- A shaft that takes torque from a chain sprocket to a robot's track wheel.
- Positions along the axis, from the chain's middle plane:
  - chain sprocket, bore 25 with 8 mm keyway: −3.6 to 21.4
  - seal runner, bore 25: 21.4 to 31.4
  - bearing 6205: 31.4 to 46.4
  - bearing 6205: 65.8 to 80.8
  - seal runner: 80.8 to 90.8
  - aluminium track wheel's hub, bore 25 with 8 mm keyway: 90.8 to 127.8
- Everything on each end is clamped by a washer and must come off for service.
- Peak torque 60 N m both ways; chain pull 2,260 N; belt pull 725 N at 65.8.
- The chain sprocket runs in a greased case; mud outside the seal on the outer runner. The inner runner carries no seal and is only a spacer.
- Quantity: 80 a year.

Bending is greatest at the inner bearing: 2,260 N × 38.9 mm = 88 N m, or 57 MPa in 25 mm. Torque adds 20 MPa of shear. Plain C45 is ample, turns well and takes keyways.

A 31 mm collar between the bearings sets their distance. Everything else goes on from the ends and is clamped against it, with an M8 thread in each end. The shaft stops 0.5 mm inside the sprocket and hub, so that the washers press on them and not on the shaft.

Only the bearing seats are 25.01 mm for a press. The ends are 24.98 mm, so that sprockets and runners come off by hand.

Keys are square-ended in slots open at the shaft's ends. The chain sprocket gets 20 mm of key. The aluminium hub gets 36 mm: 4,800 N on 36 × 3 mm is 44 MPa, where 20 mm would give 80.

The part in build123d (millimetres):

```python
"""Wheel shaft. z is measured from the robot's middle plane, toward the track wheel; the chain's middle plane is z = 177."""

import math
from build123d import *

PLATE = 4.76
PITCH = {2.5: 0.45, 3: 0.5, 4: 0.7, 5: 0.8, 6: 1, 8: 1.25, 10: 1.5, 12: 1.5}  # M12 has its fine pitch
CORE = {2.5: 2.05, 3: 2.5, 4: 3.3, 5: 4.2, 6: 5, 8: 6.8, 10: 8.5, 12: 10.5}  # tap drills
BEARINGS = {"6002": (15, 32, 9), "6205": (25, 52, 15), "6804": (20, 32, 7), "6802": (15, 24, 5)}  # bore, outside, width
KEY_W = 8
KEY_DEEP = 4
POINT = 140  # drills' point angle
EDGE = 0.5  # lead-in chamfers
JOURNAL = 0.01
SLIP = -0.02
HULL_HALF = 160
STANDOFF_L = 60
FRAME_T = PLATE
FRAME_GAP = 36
INNER_Y = HULL_HALF + STANDOFF_L
TRACK_Y = INNER_Y + FRAME_T + FRAME_GAP / 2
WHEEL_GROOVE = 50
CHAIN_WHEEL_T = 7.2
CHAIN_WHEEL_L = 25
CHAIN_Y = 177
SHAFT_D = 25
SHAFT_COLLAR_D = 31
SHAFT_THREAD = 16
RUNNER_L = 10
WHEEL_FACE_Y = TRACK_Y + WHEEL_GROOVE / 2  # the inner end of the track wheel's hub
BEARING_Y = (CHAIN_Y - CHAIN_WHEEL_T / 2 + CHAIN_WHEEL_L + RUNNER_L, WHEEL_FACE_Y - RUNNER_L - BEARINGS["6205"][2])
SPROCKET_HUB_L = 37
END_GAP = 0.5
WHEEL_SHAFT_Y = (CHAIN_Y - CHAIN_WHEEL_T / 2 + END_GAP, BEARING_Y[0] + BEARINGS["6205"][2], BEARING_Y[1], WHEEL_FACE_Y + SPROCKET_HUB_L - END_GAP)
WHEEL_KEYS = [("B", 20, WHEEL_SHAFT_Y[0] + 20 / 2), ("B", 36, WHEEL_SHAFT_Y[3] - 36 / 2)]
UP, DOWN = (Align.CENTER, Align.CENTER, Align.MIN), (Align.CENTER, Align.CENTER, Align.MAX)
CUT = Mode.SUBTRACT
FLIP = Rot(180, 0, 0)


def barrel(d, z0, z1, mode=Mode.ADD):
    with Locations((0, 0, min(z0, z1))):
        Cylinder(d / 2, abs(z1 - z0), align=UP, mode=mode)


def drilled(d, depth):
    """A blind hole down from each location, with the drill's point."""
    barrel(d, 0, -depth, CUT)
    with Locations((0, 0, -depth)):
        Cone(0, d / 2, d / 2 / math.tan(math.radians(POINT / 2)), align=DOWN, mode=CUT)


def tap_drill_depth(d, depth):
    return depth + 2.5 * PITCH[d]


def tapped(d, depth):
    barrel(d, 0, -depth, CUT)
    drilled(CORE[d], tap_drill_depth(d, depth))


def break_rims(builder, rims, size=EDGE):
    """Chamfers the circles about z that are given as (diameter, z)."""
    circles = builder.edges().filter_by(GeomType.CIRCLE)
    chamfer([e for e in circles if any(abs(e.radius - d / 2) < 1e-3 and (e.arc_center - Vector(0, 0, z)).length < 1e-3 for d, z in rims)], size)


def key_seat(form, length, middle):
    """The keyway's outline along y; that of a square-ended key runs out at the shaft's end."""
    with BuildSketch(mode=Mode.PRIVATE) as seat:
        with Locations((0, middle)):
            SlotOverall(length + KEY_W * (form == "B"), KEY_W, rotation=90)
    return seat.sketch


steps = WHEEL_SHAFT_Y
middle_d = SHAFT_COLLAR_D
keys = WHEEL_KEYS
journal = BEARINGS["6205"][2] - EDGE
lead = (EDGE, EDGE)

with BuildPart() as shaft:
    barrel(SHAFT_D + SLIP, steps[0], steps[3])
    barrel(SHAFT_D + JOURNAL, steps[1] - journal, steps[2] + journal)
    barrel(middle_d, steps[1] + lead[1], steps[2])
    with Locations((0, 0, steps[1])):
        Cone(middle_d / 2 - lead[0], middle_d / 2, lead[1], align=UP)
    break_rims(shaft, [(SHAFT_D + SLIP, steps[0]), (SHAFT_D + SLIP, steps[3])], 1)
    break_rims(shaft, [(middle_d, steps[2])])
    with Locations(Pos(0, 0, steps[3]), Pos(0, 0, steps[0]) * FLIP):
        tapped(8, SHAFT_THREAD)
    for key in keys:
        extrude(Plane.YZ.offset(SHAFT_D / 2 - KEY_DEEP) * key_seat(*key), amount=KEY_DEEP, mode=CUT)

result = shaft.part
```
